- Mounts a 100 W servo motor across a robot's forearm, and lets its belt be tightened.
- Datum: the motor's axis; x points along the belt, away from the driven pulley.
- Motor: 40 mm square, 0.6 kg, 30 mm pilot 2.5 mm high, 5 mm flange with two holes for M4 on a 46 mm circle, at 135° and 315°.
- Forearm: four pads with M4 threads at (±14, ±29).
- The belt needs 1.5 mm of travel each way along x, and pulls on the shaft with up to about 140 N.
- On one of the two motors a harness clip is held by an M4 screw at (40, −14).
- Room: 42 mm each side of the belt's line.
- The motor is enclosed, and its heat can leave only through its mount.
- Two in each robot, one on each side: 600 a year.

Everything this plate does lies in one plane, so it is a flat laser-cut blank with tapped holes. It is 6061, which carries the motor's heat to the forearm far better than steel would.

At 6 mm thick it takes whole M4 threads for the motor. The 30.3 mm hole centres the pilot. Four slots, 4.5 mm wide and 7.5 mm long, lie along the belt and give the 1.5 mm each way. The screws clamp through washers.

The outline is drawn tight round the slots, 8 mm about each centre, which makes it 74 mm high and keeps it inside the room. A tail reaches out to the clip's thread. One plate serves both sides when turned over with its motor, so the plate without a clip just leaves that thread empty.

CAD program (FreeCAD, mm):

```python
"""Wrist motor plate."""

import math
import FreeCAD as App
import Part
from FreeCAD import Vector

MOTOR_40 = dict(pcd=46, m=4, holes=(45, 225), pilot=30)
CLIP = dict(m=4)  # rubber-lined P-clips
SLIDE = 1.5
M4_CLEAR = 4.5
PLATE_5 = dict(motor=MOTOR_40, thick=6, screws=[(-14, -29), (-14, 29), (14, -29), (14, 29)], edge=8, turn=90, tail=[(40, -14)])


def outline(points, radius):
    """The wire round equal circles on the points, given anticlockwise."""
    normals, arcs, edges = [], [], []
    for (x1, y1), (x2, y2) in zip(points, points[1:] + points[:1]):
        normals.append(math.atan2(y2 - y1, x2 - x1) - math.pi / 2)
    for k, (x, y) in enumerate(points):
        a, turn = normals[k - 1], (normals[k] - normals[k - 1]) % math.tau
        arcs.append([Vector(x + radius * math.cos(t), y + radius * math.sin(t), 0) for t in (a, a + turn / 2, a + turn)])
    for (start, middle, end), following in zip(arcs, arcs[1:] + arcs[:1]):
        edges += [Part.Arc(start, middle, end).toShape(), Part.LineSegment(end, following[0]).toShape()]
    return Part.Wire(edges)


def polar(r, angle):
    return r * math.cos(math.radians(angle)), r * math.sin(math.radians(angle))


def motor_holes(motor, turn=0):
    return [polar(motor["pcd"] / 2, angle + turn) for angle in motor["holes"]]


def plate_outline(plate):
    """Round the slots and the tail."""
    points = sorted(plate["screws"] + plate["tail"], key=lambda p: math.atan2(p[1], p[0]))
    return outline(points, plate["edge"])


def slot_width(plate):
    return max(M4_CLEAR, 0.75 * plate["thick"])


plate = PLATE_5

motor = plate["motor"]
thick = plate["thick"]
part = Part.Face(plate_outline(plate)).extrude(Vector(0, 0, thick))

holes = [Part.makeCylinder(motor["pilot"] / 2 + 0.15, thick + 2, Vector(0, 0, -1))]
for x, y in motor_holes(motor, plate["turn"]):
    holes.append(Part.makeCylinder(motor["m"] / 2, thick + 2, Vector(x, y, -1)))
for x, y in plate["tail"]:
    holes.append(Part.makeCylinder(CLIP["m"] / 2, thick + 2, Vector(x, y, -1)))
for x, y in plate["screws"]:
    slot = Part.Face(outline([(x - SLIDE, y), (x + SLIDE, y)], slot_width(plate) / 2))
    slot.translate(Vector(0, 0, -1))
    holes.append(slot.extrude(Vector(0, 0, thick + 2)))

result = part.cut(holes)
Part.show(result)
```
